The head of a crane boom is two 8 mm steel cheek plates, 92 mm apart inside, with the rope sheaves between them. Their front edges are straight, 111 mm long, with R6 corners, and are still open. We need a part that closes this front and ties the cheeks together there, against knocks and the 1.6 kN side pull of a swinging load. From 20 mm behind the front edges, the space belongs to the rope. The boom works outdoors. One per crane, 60 a year.

Tying two plates along a straight edge takes a flat plate between them. It is cut by laser from 6 mm S355, the same steel as a welded boom head needs elsewhere, and welded to both cheeks.

It is 92 mm wide, the full gap, so it also sets the cheeks' distance while they are tacked. Its outer face is flush with their front edges, which leaves no lip to catch on a wall, and its 6 mm of thickness keep 14 mm away from the rope's space.

The plate is 103 mm long and stops 4 mm short of each end of the 111 mm edges, where the cheeks begin to round off and there would be little edge to weld to. It needs no holes or bends.

CAD program (FreeCAD, mm):

```python
"""Nose tip."""

import math

import FreeCAD as App
import Part
from FreeCAD import Vector

NOSE_Y = 46

NOSE_TIP = ((3222, -155), (3250, -48))

length = math.dist(*NOSE_TIP) - 8
result = Part.makeBox(length, 2 * NOSE_Y, 6, Vector(4, -NOSE_Y, 0))

Part.show(result)
```
